Could you draw the lid for a motor's terminal box? Work from the centre of the box's rim, positive upward.

The rim is flat, 114 mm square with 6 mm corners, and has M5 threads on a 102 mm square. A 2 mm rubber gasket lies on it. This is 110.4 mm square outside, with its corners cut back to 46.7 mm from both centre lines, so that it passes inside the screws; its opening is 102 mm square with 18 mm corners. It seals best at 1.6 mm, whoever tightens the screws.

The electrician's wires need at least 15 mm of free height above the rim over the middle 80 mm square. The box lives outdoors or in wet plants, gets hosed and knocked, and is opened a few times in its life. 20,000 a year.

At this volume a die-cast aluminium lid comes out finished, screw holes included, and needs only tumbling and paint. Walls and holes are drafted for a plain two-part die. So are the sides of the gasket's recess: they are only 1.6 mm deep, but upright they would drag on the die. They lean 3°, which opens the recess by 0.08 mm a side at the rim.

The gasket lies in a recess 1.6 mm deep with at least 0.3 mm of play round it. Outside the recess a 1.4 mm lip and the four corners rest on the box's rim. The screws therefore tighten metal on metal, and the squeeze is always a fifth.

The lid is 20.5 mm high with a 2.5 mm roof, which leaves 18 mm for the wires. Its sides slope in from the flange to 93 mm at the top.

The 5.5 mm screw holes go through a flange only 5.5 mm thick. Scallops of 6 mm radius in the corners make room for heads and screwdriver. The wall follows them inside, so the screws stay outside the sealed space.

The model, in FreeCAD:

```python
"""Lid."""

from math import radians, sqrt, tan

import FreeCAD as App
import Part
from FreeCAD import Vector

DRAFT = 1.5
CLEAR = {3: 3.4, 4: 4.5, 5: 5.5, 6: 6.6, 8: 9}
BOX_W = 104
BOX_WALL = 2.5
RIM_W = 114
LID_SCREWS = 102
LID_FLANGE, LID_H, LID_TOP_W, SCALLOP_R = 5.5, 20.5, 93, 6
LID_LIP = 1.5
GASKET_GAP = 1.6


def slope(length, angle=DRAFT):
    return length * tan(radians(angle))


def square(pitch):
    return [(x * pitch / 2, y * pitch / 2) for x, y in ((-1, -1), (1, -1), (1, 1), (-1, 1))]


def cross(edge, notch, r, tip):
    """The corners of a square that is notched round a screw at each of its own."""
    return [(c * x - s * y, s * x + c * y, f) for c, s in ((1, 0), (0, 1), (-1, 0), (0, -1)) for x, y, f in ((edge, notch, tip), (notch, notch, r), (notch, edge, tip))]


def outline(points, z=0):
    """A closed wire at height z through right-angled (x, y, r) corners, each rounded to r."""
    corners = [Vector(x, y, z) for x, y, r in points]
    arcs = []
    for i, p in enumerate(corners):
        r = points[i][2]
        u = (corners[i - 1] - p).normalize()
        v = (corners[(i + 1) % len(corners)] - p).normalize()
        arcs.append((p + u * r, p + (u + v) * (r * (1 - sqrt(0.5))), p + v * r))
    edges = []
    for i, arc in enumerate(arcs):
        edges.append(Part.LineSegment(arcs[i - 1][2], arc[0]).toShape())
        edges.append(Part.Arc(*arc).toShape())
    return Part.Wire(edges)


def rounded(width, corner, z):
    """The outline of a rounded square at height z."""
    return outline([(x, y, corner) for x, y in square(width)], z)


def block(width, corner, z0, z1, taper=DRAFT):
    """A rounded block that has its size at z0 and narrows toward z1."""
    inset = slope(z1 - z0, taper)
    return Part.makeLoft([rounded(width, corner, z0), rounded(width - 2 * inset, corner - inset, z1)], True, True)


def peg(d, z0, z1, taper=DRAFT):
    """A round boss or core pin that has its diameter at z1 and widens toward z0."""
    height = abs(z1 - z0)
    return Part.makeCone(d / 2 + slope(height, taper), d / 2, height, Vector(0, 0, z0), Vector(0, 0, z1 - z0))


def at_screws(shape):
    """A copy of the shape at each lid screw."""
    return [shape.translated(Vector(x, y, 0)) for x, y in square(LID_SCREWS)]


def fillet_top(shape, z, r):
    """Round the edges that lie at height z, the top of the shape."""
    return shape.makeFillet(r, [e for e in shape.Edges if e.CenterOfMass.z > z - 0.01])


RIM_CORNER = (RIM_W - LID_SCREWS) / 2
# The gasket's recess at the rim and at its floor; its sides lean 3 degrees, to leave the die
LID_MOUTH, LID_RECESS = (cross(RIM_W / 2 - LID_LIP + grow, LID_SCREWS / 2 - 4 + grow, 4 - grow, 1 + grow) for grow in (slope(GASKET_GAP, 3), 0))


def lid_room():
    sections = ((0, BOX_W - 1), (LID_FLANGE, BOX_W - 1.6), (LID_H - BOX_WALL, LID_TOP_W - 3))
    room = Part.makeLoft([rounded(width, 3, z) for z, width in sections], True, True)
    room = fillet_top(room, LID_H - BOX_WALL, 1.5)
    room = room.cut(at_screws(peg(2 * (SCALLOP_R + BOX_WALL), LID_H, 0, 3)))
    # lip and corners close on the box's rim, round the gasket
    recess = Part.makeLoft([outline(LID_MOUTH), outline(LID_RECESS, GASKET_GAP)], True, True)
    return room.fuse(recess).removeSplitter()


sections = ((LID_FLANGE, RIM_W - 3), (LID_H, LID_TOP_W))
lid = Part.makeLoft([rounded(width, 2, z) for z, width in sections], True, True)
lid = fillet_top(lid, LID_H, 1)
lid = lid.cut(at_screws(peg(2 * SCALLOP_R, LID_H, LID_FLANGE, 2)))
lid = lid.fuse(block(RIM_W, RIM_CORNER, 0, LID_FLANGE, 2)).removeSplitter()
lid = lid.cut(lid_room())
lid = lid.cut(at_screws(peg(CLEAR[5], 0, LID_FLANGE, 3)))

result = lid.removeSplitter()
Part.show(result)
```
